The craft's nose will touch quays. This piece is its bumper: 255 kg arriving squarely at 1 knot, 34 J.

It wraps two upright cheek plates, each 20 mm thick, centred at y ±240. Their front edges are round, 90 mm in radius about a cross axis, which is the datum. From there the upper edges run back up a 21° slope, and the lower edges run back level.

M6 threads in each cheek: 55 mm up the slope from the end of the round, straight ahead, and 45 mm aft underneath. The bow cover ends 85 mm up the slope. The hull's rails end 78 mm aft of the axis. A camera looks straight ahead on the centre line; its 23 mm lens ends 89 mm forward of the axis.

Sea water and knocks, 12 a year.

A bumper should be tough, and this one is a single curve, so it can be made from flat sheet. ABS bends well when hot. Sun makes it brittle, so the sheet must be ordered with an ASA cap, which goes outside. A 10 mm blank is sawn or routed, never laser cut, as ABS chars and gives off hydrogen cyanide. It is then bent over a form, which is all the tooling that 12 a year can carry.

The inside radius is 90 mm, to lie on the cheeks, and the bend turns through 159°. The width is 500 mm, flush with the cheeks' outer faces, so both plates back the sheet. A flat quay touches the bumper first where the two foremost screws sit. On a plain face their heads and washers stand out 4.9 mm, so a square touch drives the screws into the cheeks' plastic threads, and the bumper fails at its main task. These two holes therefore have counterbores 13 mm wide and 6 mm deep, which sink the heads 1.1 mm below the face and leave 4 mm of sheet under the washers. Their screws are M6 x 20, which reach 14 mm into the cheeks; the other four are M6 x 25.

The upper flat is 84 mm long and leaves a 1 mm seam to the bow cover. The lower foot is 70 mm long and stops 8 mm short of the rails.

Holes are drilled after bending, because a hot bend does not repeat closely enough for six screws to meet their threads. A 25 mm port clears the lens by 1 mm all round.

CAD program (build123d, mm):

```python
"""Nose fender."""

import math
from collections import namedtuple
from build123d import *

def sin(angle):
    return math.sin(math.radians(angle))


def cos(angle):
    return math.cos(math.radians(angle))


SIDES = (1, -1)  # port, starboard
AFT = (-1, 0, 0)
PITCH = {3: 0.5, 4: 0.7, 5: 0.8, 6: 1, 8: 1.25, 10: 1.5, 12: 1.5, 16: 1.5, 20: 1.5, 22: 1.5}  # fine from M12
CLEAR = {3: 3.4, 4: 4.5, 5: 5.5, 6: 6.6, 8: 9, 10: 11, 12: 12.5, 16: 16.5, 22: 22.5}
RAIL_Y = 240
DECK = 565
BOW_SLOPE = 21
NOSE_X, NOSE_Z, NOSE_R, NOSE_W = 3400, 235, 100, 500
BOW_KNEE = NOSE_X - ((DECK - NOSE_Z) * cos(BOW_SLOPE) - NOSE_R) / sin(BOW_SLOPE)
NOSE_S = (NOSE_X - BOW_KNEE) * cos(BOW_SLOPE) + (DECK - NOSE_Z) * sin(BOW_SLOPE)  # down the slope, from knee to nose
BOW_END = 575
SEAM = 1
FENDER_T, FENDER_FOOT, LENS_PORT = 10, 70, 25
HEAD_ROOM = (13, 6)  # counterbore of the two foremost screws: width, depth
Drilling = namedtuple("Drilling", "at along d depth tapped blind", defaults=[False, False])


def outward(place):
    return tuple(round(v, 6) + 0.0 for v in place.z_axis.direction)


def under(place, d, depth, tapped=False, below=0):
    """The hole under a screw's place."""
    return Drilling(tuple((place * Pos(0, 0, -below)).position), tuple(-v for v in outward(place)), d, depth, tapped)


def drill(holes):
    """Cuts holes in the piece that is being built. A thread is drawn at its major diameter, over three more pitches of its tap drill."""
    tools = []
    for hole in holes:
        plane = Plane(origin=hole.at, z_dir=hole.along)
        tools.append(Solid.make_cylinder(hole.d / 2, hole.depth, plane))
        if hole.tapped:
            tools.append(Solid.make_cylinder(tap_drill(hole.d) / 2, 3 * PITCH[hole.d], plane.offset(hole.depth)))
    add(tools, mode=Mode.SUBTRACT)


def tap_drill(d):
    return round(d - PITCH[d] + 0.01, 1)


CHEEK_R, FENDER_TOP = NOSE_R - FENDER_T, NOSE_S - BOW_END - SEAM
FENDER_SCREWS = [Rot(0, a, 0) * Pos(s, k * RAIL_Y, NOSE_R) for k in SIDES for a, s in ((BOW_SLOPE, -55), (90, 0), (180, 45))]
FENDER_DRILLING = [under(p, CLEAR[6], FENDER_T + 1) for p in FENDER_SCREWS] + [Drilling((NOSE_R, 0, 0), AFT, LENS_PORT, FENDER_T + 2)]
FENDER_DRILLING += [under(p, HEAD_ROOM[0], HEAD_ROOM[1] + 1, below=-1) for p in FENDER_SCREWS[1::3]]  # so that a quay touches the sheet, not the heads


def on_slope(back, out):
    """A point so far up the bow's slope from the nose's axis, and so far out from it."""
    return out * sin(BOW_SLOPE) - back * cos(BOW_SLOPE), out * cos(BOW_SLOPE) + back * sin(BOW_SLOPE)


with BuildPart() as fender:
    with BuildSketch(Plane.XZ):
        with BuildLine():
            for r in (NOSE_R, CHEEK_R):
                ThreePointArc(on_slope(0, r), (r, 0), (0, -r))
            Polyline(on_slope(0, NOSE_R), on_slope(FENDER_TOP, NOSE_R), on_slope(FENDER_TOP, CHEEK_R), on_slope(0, CHEEK_R))
            Polyline((0, -NOSE_R), (-FENDER_FOOT, -NOSE_R), (-FENDER_FOOT, -CHEEK_R), (0, -CHEEK_R))
        make_face()
    extrude(amount=NOSE_W / 2, both=True)
    drill(FENDER_DRILLING)

result = fender.part
```
